A truck's hand-held control, about 1 kg, needs a parking place on the outside of a side panel.

- On its back the control has two studs, one above the other, 40 mm apart. Their heads are 10 mm in diameter, their necks 5.5, and they need 15 mm of depth behind the surface that they hang on.
- It must go on and off with one hand and stay put while the truck drives.
- The panel is 2 mm sheet steel with two M4 threads, 120 mm apart on a vertical line. Behind the panel only 4 mm is free.
- The panel's edge is 57 mm to one side of that line, and a stop button's head begins 82 mm to the other.
- Someone may pull on the control's cable with 100 N.
- Dry indoor use, in sight; 300 trucks a year, one on each.

Two keyholes let the control go on with one hand: the heads enter 11 mm holes, then the necks drop 12 mm down 6 mm slots, and gravity keeps them there. The keyholes are 40 mm apart, like the studs.

The heads need depth that the panel can't give, so the face stands off it. A strip bent into a hat shape has its face 20 mm out, with 18 mm free behind. Flanges of 22 mm above and below carry the 4.5 mm holes for the panel's M4 threads. A 100 N pull puts 50 N on each screw, mostly in shear, which suits threads in thin sheet.

The strip is DC01, 2 mm thick and 54 wide, so it stays inside the panel's edge. It is laser-cut, tumbled, bent four times and powder-coated. The laser leaves its edges sharp, and a hand meets them each time the control goes on or off. Tumbling the flat blank, before it is bent and coated, breaks them by 0.3 mm all round, keyholes too.

The part in build123d (millimetres):

```python
"""Pendant hanger. Its flanges lie on z = 0, and y points up; the pendant's two studs drop into the keyholes."""

import math
from build123d import *

CLEAR = {3: 3.4, 4: 4.5, 5: 5.5, 6: 6.6, 8: 9, 10: 11, 12: 13.5, 16: 17.5}  # clearance holes by thread; tapped holes are drawn at the major diameter
SHEET = 2  # panels and light brackets
EDGE_BREAK = 0.3  # on cut edges that a hand meets; the flat blank is tumbled before it is bent and coated
HANGER = (54, 92, 20)
HANGER_FLANGE = 22
HANGER_SCREW = 60
KEYHOLE, KEYHOLE_PITCH = (11, 6, 12), 40  # head, slot and drop
ADD = Mode.ADD
CUT = Mode.SUBTRACT


def sin(angle):
    return math.sin(math.radians(angle))


def cos(angle):
    return math.cos(math.radians(angle))


def span(middle, size):
    return middle - size / 2, middle + size / 2


def grid(xs, ys):
    return [(x, y) for x in xs for y in ys]


def both_sides(half):
    """A whole outline from its right half."""
    return [*half, *[(-p[0], *p[1:]) for p in reversed(half)]]


def outline(corners, mode=ADD):
    """Sketches a closed outline through (x, y) or (x, y, radius) corners."""
    points, edges, ends = [Vector(*c[:2]) for c in corners], [], []
    for k, corner in enumerate(corners):
        point, r = points[k], corner[2] if len(corner) > 2 else 0
        back, ahead = (points[k - 1] - point).normalized(), (points[(k + 1) % len(points)] - point).normalized()
        half = back.get_angle(ahead) / 2
        ends.append([point + way * (r * cos(half) / sin(half)) for way in (back, ahead)])
        if r:
            edges.append(Edge.make_three_point_arc(ends[k][0], point + (back + ahead).normalized() * (r / sin(half) - r), ends[k][1]))
    edges += [Edge.make_line(a[1], b[0]) for a, b in zip(ends, ends[1:] + ends[:1]) if (a[1] - b[0]).length > 1e-6]
    face = Face(Wire(edges))
    add(face if face.normal_at().Z > 0 else -face, mode=mode)


def holes(d, places, mode=CUT):
    with Locations(*places):
        Circle(d / 2, mode=mode)


def folded(path, t, r, plane, width):
    """A strip folded along path, which is its left face, with inside radius r; it runs along the plane's normal over width."""
    points = [Vector(*p) for p in path]
    ways = [(b - a).normalized() for a, b in zip(points, points[1:])]
    left, right = [], []
    for point, a, b in zip(points, [ways[0], *ways], [*ways, ways[-1]]):
        other = point + Vector(a.Y + b.Y, -a.X - b.X) * (t / (1 + a.dot(b)))
        turn = a.cross(b).Z
        radii = [(), ()] if abs(turn) < 1e-6 else [(r,), (r + t,)] if turn > 0 else [(r + t,), (r,)]
        left.append((point.X, point.Y, *radii[0]))
        right.append((other.X, other.Y, *radii[1]))
    with BuildSketch(plane.offset(min(width))) as section:
        outline(left + right[::-1])
    extrude(section.sketch, abs(width[1] - width[0]), dir=plane.z_dir)


(width, height, stand), (head, slot, drop) = HANGER, KEYHOLE
half = [(height / 2 + HANGER_FLANGE, SHEET), (height / 2, SHEET), (height / 2, stand)]
with BuildPart() as hanger:
    folded(both_sides(half)[::-1], SHEET, SHEET, Plane.YZ, span(0, width))
    with BuildSketch():
        holes(CLEAR[4], grid([0], span(0, 2 * HANGER_SCREW)), ADD)
        for y in span(0, KEYHOLE_PITCH):
            holes(head, [(0, y + drop / 2)], ADD)
            with Locations((0, y)):
                SlotCenterToCenter(drop, slot, rotation=90)
    extrude(amount=stand, mode=CUT)
    ends = hanger.edges().filter_by(Axis.X).group_by(Axis.Y)  # the first and last are cut, those between are bend lines
    rims = [e for e in hanger.edges().filter_by(Axis.X, reverse=True) if e.length > 1.5 * SHEET]  # tumbling also breaks the short edges through the sheet, which are drawn sharp
    chamfer([*ends[0], *ends[-1], *rims], EDGE_BREAK)

result = hanger.part
```
